This is the lower right edge of a robot vacuum's sliding bumper: the first thing a door sill meets.

Polar places are from the robot's centre, angles from the nose; z is above the floor.
- The bumper's foot is at z 19.7, outer radius 159.4, with 1.74 mm pilot holes at radius 154, at 10.5°, 30.7°, 54.7° and 90°.
- The bumper moves back 3 mm. Chassis ribs then stop this part's inner edge, at radius 146.6.
- Cliff sensor housings, 29.7 mm long, have flat fronts 150.7 mm from the centre at the nose and 149.2 mm near 71°, with undersides at z 13.6. A sill must not reach them first. Inside the ring, the chassis's wall round the side brush reaches 146.4 mm from the centre near 48°, and its wall round the wheel cover 145.7 mm near 58°.
- When the robot is lifted by its edge, posts 3.6 mm across at radius 148.4, 21° and 88°, press down on the top face: up to 25 N in all.
- A left half meets it at the nose. At the rear the bumper ends on a slant, from 94° at radius 146.6 to 97.6° at the skin, and this part ends with it.
- 60,000 a year.

The strip needs a flat shelf for screws, stops and posts, and a low front edge. One ABS moulding gives both, with a flat parting on its back.

The shelf is 2.4 mm thick, from radius 146.6 to the bumper's skin, so its inner edge meets the chassis ribs and its top meets the lifting posts. The outer edge turns down to z 13.6, level with the sensor housings, so a sill pushes the bumper before it can reach a sensor.

Notches clear the housings through the whole travel. At the nose the notch is cut to 154.1 mm, which leaves 3.4 mm for 3 mm of movement. Further notches clear the chassis's walls round the brush and the wheel cover.

Four 2.2 mm tapping screws hold it from below. Their heads sink 1.2 mm into the shelf, which leaves 1.2 mm of plastic under them. The end at the nose stops 0.1 mm short of the centre plane.

The part in FreeCAD (millimetres):

```python
"""Right bumper strip."""

import FreeCAD as App
import Part
from FreeCAD import Vector
import math

DRAFT = 0.6  # degrees
RADIUS = 160
SHOULDER, SHOULDER_ANGLE = (134, 4), 42.5  # where the bumper ends
BUMPER_END_GAP = 4.4
STRIP_Z, STRIP_T, STRIP_R, STRIP_EDGE_Z = 17.3, 2.4, 146.6, 13.6
STRIP_SCREW_R, STRIP_SCREW_ANGLES = 154, (10.5, 30.7, 54.7, 90)  # from the nose

ORIGIN, X, Z = Vector(0, 0, 0), Vector(1, 0, 0), Vector(0, 0, 1)


def polar(r, angle):
    return r * math.cos(math.radians(angle)), r * math.sin(math.radians(angle))


def poly(*corners):
    """A polygon face of (x, y) or (x, y, radius)."""
    points = [Vector(c[0], c[1], 0) for c in corners]
    bends = []
    for k, p in enumerate(points):
        if len(corners[k]) == 2:
            bends.append((p,))
            continue
        a = (p - points[k - 1]).normalize()
        b = (points[(k + 1) % len(points)] - p).normalize()
        r, half = corners[k][2], a.getAngle(b) / 2
        middle = p + (b - a).normalize() * (r * (1 / math.cos(half) - 1))
        bends.append((p - a * (r * math.tan(half)), middle, p + b * (r * math.tan(half))))
    edges = []
    for bend, following in zip(bends, bends[1:] + bends[:1]):
        if len(bend) > 1:
            edges.append(Part.Arc(*bend).toShape())
        edges.append(Part.LineSegment(bend[-1], following[0]).toShape())
    return Part.Face(Part.Wire(edges))


STRIP_SCREWS = [polar(STRIP_SCREW_R, a - 90) for a in STRIP_SCREW_ANGLES]


def bumper_end():
    """The space behind the bumper's right end; its front side leans by the draft."""
    low, high = 5, 90
    low_gap = BUMPER_END_GAP - (high - low) * math.tan(math.radians(DRAFT))
    section = Part.makePolygon([
        Vector(-60, 0, low),
        Vector(low_gap, 0, low),
        Vector(BUMPER_END_GAP, 0, high),
        Vector(-60, 0, high),
        Vector(-60, 0, low),
    ])
    body = Part.Face(section).extrude(Vector(0, 100, 0))
    body.rotate(ORIGIN, Z, SHOULDER_ANGLE - 90)
    body.translate(Vector(SHOULDER[0], SHOULDER[1], 0))
    return body


def make_right_bumper_strip():
    top = STRIP_Z + STRIP_T
    section = poly(
        (STRIP_R, STRIP_Z),
        (RADIUS - 4.6, STRIP_Z, 3),
        (RADIUS - 2.6, STRIP_EDGE_Z, 0.8),
        (RADIUS - 0.7, STRIP_EDGE_Z, 1),
        (RADIUS - 0.6, top),
        (STRIP_R, top),
    )
    section.rotate(ORIGIN, X, 90)
    section.rotate(ORIGIN, Z, -100)
    strip = section.revolve(ORIGIN, Z, 120)
    strip = strip.common(Part.makeBox(199.9, 260, 30, Vector(0.1, -200, 0)))
    strip = strip.cut(bumper_end())

    # Notches round the cliff sensors, and round the chassis's walls at the side brush and the wheel cover
    for angle, half, depth in ((0, 16.5, 154.1), (71.4, 18.5, 153.8), (51.5, 6, 150), (44.5, 12, 148.8), (59, 8, 148.2)):
        outline = poly((140, -half - 9), (depth, -half, 3), (depth, half, 3), (140, half + 9))
        notch = outline.extrude(Vector(0, 0, 30))
        notch.rotate(ORIGIN, Z, angle - 90)
        strip = strip.cut(notch)

    for x, y in STRIP_SCREWS:
        strip = strip.cut(Part.makeCylinder(4.6 / 2, STRIP_Z + 1.2 - STRIP_EDGE_Z, Vector(x, y, STRIP_EDGE_Z)))
        strip = strip.cut(Part.makeCylinder(2.5 / 2, STRIP_T + 1, Vector(x, y, STRIP_Z)))
    return strip.removeSplitter()


result = make_right_bumper_strip()
Part.show(result)
```
